Design the pinion that takes a servo motor's torque down to a robot's swing gear. Distances count from the motor's flange face, along its shaft.

- Motor shaft: 35 mm, 50 long, key 10 × 8 × 32, M8 thread in its end. 24 N m rated, 40 peak, up to 4,335 rpm.
- A lip seal for a 50 mm shaft lies at 52 to 60.
- A ball bearing of 45 mm bore lies at 88 to 100.
- The driven gear has module 2 and 90 teeth, faces from 172 to 192, its axis 110 mm away.
- Motor and pinion go in and come out together, through seal and bearing, which stay in place.
- The gear runs in grease.
- 400 a year.

An axis 110 mm away and 90 teeth of module 2 leave 20 teeth for the pinion. Their tips measure 44 mm, so they pass through the 45 mm bearing, and the whole pinion withdraws with the motor.

It is one piece of 16MnCr5: turned, slotted, hobbed and case-hardened, then ground in the bore, on the journal and on the seal's track. At peak the teeth bear 40 ÷ 0.020 = 2 kN. They are 24 wide, 2 mm more than the mate at each end.

The hub is 50 mm for the seal, whose lip sees 11.3 m/s. A cone 3.5 long at the hub's end opens the lip as the pinion enters. The journal slides in the bearing's inner ring. Its front edge, 154 mm from the flange face, has a 0.5 mm chamfer, since a sharp one can catch on the ring, in which the journal has only 0.01 mm of play.

An M8 screw down the hollow front draws the hub onto the shaft. A broach can't pass the bore's floor, so the keyway is slotted. A groove at that floor lets the slotting tool run out, and one of 34 mm behind the teeth, below their 35 mm root, lets the hob run out.

CAD program (FreeCAD, mm):

```python
"""Swing pinion. z = 0 is the hub's end, 7 from the motor's flange face, and z runs along the shaft away from the motor, so the teeth are at the top."""

import math
import FreeCAD as App
import Part
from FreeCAD import Vector

# DIN 6885 A: width, and depth of the hub's keyway
KEY_W, KEY_HUB = 10, 3.3
KEYWAY = 39  # its length
PRESS = 0.01  # off the journal, so that it slides in the bearing's ring
LEAD = 0.5  # lead-in chamfers
LIP_CONE = (3.5, 1.8)  # DIN 3760: length, and rise
MODULE, COUNT, START, END = 2, 20, 163, 187  # teeth


def polar(r, angle):
    return Vector(r * math.cos(math.radians(angle)), r * math.sin(math.radians(angle)), 0)


def spun(profile):
    """A profile (radius, height) revolved about the z axis."""
    points = [Vector(r, 0, z) for r, z in profile]
    face = Part.Face(Part.makePolygon(points + points[:1]))
    return face.revolve(Vector(0, 0, 0), Vector(0, 0, 1), 360)


def half_tooth(module, count, r, backlash):
    """Half the angle of a 20 degree involute tooth at radius r."""
    involute = lambda a: math.tan(a) - a
    pressure, pitch_r = math.radians(20), module * count / 2
    return math.degrees((math.pi * module / 2 - backlash) / (2 * pitch_r) + involute(pressure) - involute(math.acos(min(pitch_r * math.cos(pressure) / r, 1))))


def toothed(m, z):
    """The face of a spur gear; one tooth stands on +x."""
    root, pitch, tip = m * (z / 2 - 1.25), m * z / 2, m * (z / 2 + 1)
    low = max(root + 0.3 * m, pitch * math.cos(math.radians(20)))
    flank = [(r, half_tooth(m, z, r, 0.06 * m)) for r in (low, pitch, tip)]
    edges = []
    for k in range(z):
        rising, falling, following = ([polar(r, 360 * n / z + side * a) for r, a in flank] for n, side in ((k, -1), (k, 1), (k + 1, -1)))
        floor = [polar(root, 360 * (k + 0.5) / z + side * math.degrees(0.2 * m / root)) for side in (-1, 1)]
        feet = [polar(root + 0.25 * m, 360 * n / z + side * flank[0][1]) for n, side in ((k, 1), (k + 1, -1))]
        gap = [falling[0], feet[0], *floor, feet[1], following[0]]
        edges.append(Part.Arc(*rising).toShape())
        edges.append(Part.Arc(rising[2], polar(tip, 360 * k / z), falling[2]).toShape())
        edges.append(Part.Arc(*falling[::-1]).toShape())
        edges += [Part.LineSegment(a, b).toShape() for a, b in zip(gap, gap[1:])]
    return Part.Face(Part.Wire(edges))


# Hub, journal and the hob's groove; the journal ends at 147 with a lead-in chamfer
journal = (45 - PRESS) / 2
shaft = spun([
    (0, 0),
    (25 - LEAD, 0),
    (25, LEAD),
    (25, 80 - LIP_CONE[0]),
    (25 - LIP_CONE[1], 80),
    (journal, 80),
    (journal, 147 - LEAD),
    (journal - LEAD, 147),
    (17, 147),
    (17, START),
    (0, START),
])

# The bore; the groove at the floor of its first step is where the keyway's slotting tool runs out
bore = spun([
    (0, 0),
    (17.5 + LEAD, 0),
    (17.5, LEAD),
    (17.5, 38),
    (21.5, 38),
    (21.5, 43),
    (4.5, 43),
    (4.5, 81),
    (7.25, 81),
    (7.25, END - LEAD),
    (7.25 + LEAD, END),
    (0, END),
])

# Teeth, chamfered at the top by a 45 degree cone whose seam lies in a gap
teeth = toothed(MODULE, COUNT).extrude(Vector(0, 0, END - START))
teeth.translate(Vector(0, 0, START))
top_r = MODULE * (COUNT / 2 + 1) - LEAD
cone = Part.makeCone(top_r + END - START, top_r, END - START, Vector(0, 0, START))
cone.rotate(Vector(0, 0, 0), Vector(0, 0, 1), 180 / COUNT)
teeth = teeth.common(cone)

keyway = Part.makeBox(17.5 + KEY_HUB, KEY_W, KEYWAY, Vector(0, -KEY_W / 2, 0))

gear = shaft.fuse(teeth).removeSplitter()
result = gear.cut(bore).cut(keyway).removeSplitter()
Part.show(result)
```
